A latch hook for a drone's folding arm turns on this pin, which must also let a fitter move the hook by 0.4 mm either way to take up tolerances, then lock it there. The hook is 7 mm wide with a 5 mm bore and sits in a 7.2 mm slot of an aluminium bracket. Measured from the slot's far face, the near side of the bracket begins at 7.2 mm and is bored 6 mm right through; the far side is bored 3.2 mm, opening to 3.4 mm, and ends 11.4 mm away. Both bores share one axis. The hook pulls with up to 450 N. Assembly is from the near side only, apart from a nut on the far side. Make 1,200 a year.

An eccentric does both jobs. The hook turns on a 4.97 mm section set 0.4 mm off the axis of the bracket's bores, so turning the pin raises or lowers it. Offset included, this section reaches 2.9 mm from the axis and still passes through the 6 mm bore.

The eccentric is 7.3 mm long, 0.1 mm more than the slot. Its end forms the shoulder that an M3 nut draws against the far face, locking the setting without squeezing the hook. The journal behind it is 5.97 mm across and 6.5 mm long. A 3 mm hex socket in its end turns the pin to set the hook, then holds it still while the nut is tightened.

The stem is 3.17 mm thick. Half of 450 N shears it at about 28 MPa, little for 42CrMo4. It is turned from bar, with the eccentric cut off-centre, and nickel plated against rust.

The part in build123d (millimetres):

```python
"""Lever pin. From the shoulder that is drawn against the slot's far face, at z = 0: the stem below it, the eccentric and the journal above."""

from build123d import *

M3 = 3
PIN_PLAY = 0.03  # of a turned pin in its reamed bore
LEAD_IN = 0.4
EDGE_BREAK = 0.2  # on turned pieces
LEDGE_GAP = 7.2
KEY, KEY_DEEP, KEY_PILOT = 3, 2.5, (2.9, 3.3)  # the hex socket across flats and its depth; its pilot hole's diameter and depth
LEVER_BORE = 5
THROW, JOURNAL_D, JOURNAL, STEM_D, STEM, STEM_THREAD = 0.4, 6, 6.5, 3.2, 16.5, 8
ECCENTRIC = LEDGE_GAP + 0.1
ON_BASE = (Align.CENTER, Align.CENTER, Align.MIN)


def outline(*corners):
    """A polygon; a third number rounds that corner."""
    with BuildSketch() as shape:
        Polygon(*[corner[:2] for corner in corners], align=None)
        for x, y, *radius in corners:
            if radius and radius[0]:
                fillet(shape.vertices().sort_by_distance((x, y, 0))[0], radius[0])
    return shape.sketch


def bore(start, way, diameter, depth):
    """A flat-bottomed hole, to be subtracted."""
    return Solid.make_cylinder(diameter / 2, depth, Plane(start, z_dir=way))


def key_socket(top):
    """A pin's broached hex socket with its pilot, to be subtracted."""
    with BuildPart() as socket:
        with BuildSketch(Plane.XY.offset(top)):
            RegularPolygon(KEY / 2, 6, major_radius=False)
        extrude(amount=-KEY_DEEP)
        add(bore((0, 0, top), (0, 0, -1), *KEY_PILOT))
    return socket.part


stem, journal, top = (STEM_D - PIN_PLAY) / 2, (JOURNAL_D - PIN_PLAY) / 2, ECCENTRIC + JOURNAL
with BuildPart() as pin:
    revolve(Plane.XZ * outline((0, -STEM), (M3 / 2 - LEAD_IN, -STEM), (M3 / 2, LEAD_IN - STEM), (M3 / 2, STEM_THREAD - STEM), (stem, STEM_THREAD - STEM), (stem, 0), (0, 0)), Axis.Z)
    with Locations((THROW, 0, 0)):
        Cylinder((LEVER_BORE - PIN_PLAY) / 2, ECCENTRIC, align=ON_BASE)
    revolve(Plane.XZ * outline((0, ECCENTRIC), (journal, ECCENTRIC), (journal, top - EDGE_BREAK), (journal - EDGE_BREAK, top), (0, top)), Axis.Z)
    add(key_socket(top), mode=Mode.SUBTRACT)

result = pin.part
```
